A ball screw's fixed bearings are clamped by a lock nut, and something must stand between nut and bearing. That something is your part; we need 400 a year.

Measure along the shaft from the outer bearing's face. The bearing's inner ring is 8 mm in bore and 12.5 mm across. Outside it, up to a diameter of about 18.5, lie shields that stand still, only 0.3 mm behind that face. The lock nut is M8 x 1, 17 mm across and 6.5 mm long. The coupling's hub begins at 7.5 mm.

The part turns with the shaft and passes the nut's clamping force and up to 1,080 N of screw thrust. It must not tilt the nut.

The nut is wider than the inner ring. Set directly on the bearing, it would turn 0.3 mm from the still shields. A plain ring lifts it clear.

The thickness follows from the room: 7.5 less the nut's 6.5 leaves 1 mm. The nut then runs 1.3 mm from the shields.

I make the outside 12 mm, 0.5 mm less than the inner ring, so it bears on that ring alone. The 8.1 mm bore slides over the 8 mm shaft.

The ring's area is π/4 x (12² - 8.1²) = 62 mm², so the thrust adds 1,080 / 62 = 17 MPa, little for C45 steel. It is turned, then ground on both faces, because faces out of parallel would tilt the nut and bend the shaft.

The model, in build123d:

```python
"""Spacer 708."""

from types import SimpleNamespace as Sizes
from build123d import *

BEARING_708 = Sizes(name="708", bore=8, inner=12.5, d=22, w=7)
SCREW_12 = Sizes(d=12, lead=10, bearing=BEARING_708, fine=1, seat=15.5, spacer=1, lock=(14, 17, 6.5), end=6, lip=18.5, nut_d=24, nut_l=28, flange_d=40, flange_t=8,
                 flats=(40, 30), circle=32, angles=(45, 135, 225, 315), bolt=4, bolt_l=16)


def level(points, z):
    return [(x, y, z) for x, y, *_ in points]


def disc(d, zs, at=((0, 0),), mode=Mode.ADD):
    with Locations(*level(at, sum(zs) / 2)):
        Cylinder(d / 2, max(zs) - min(zs), mode=mode)


def spacer_sizes(screw):
    return screw.bearing.inner - 0.5, screw.bearing.bore + 0.1


def make_ring(d, bore, height):
    with BuildPart() as ring:
        disc(d, (0, height))
        Hole(bore / 2)
    return ring.part


screw = SCREW_12

result = make_ring(*spacer_sizes(screw), screw.spacer)
```
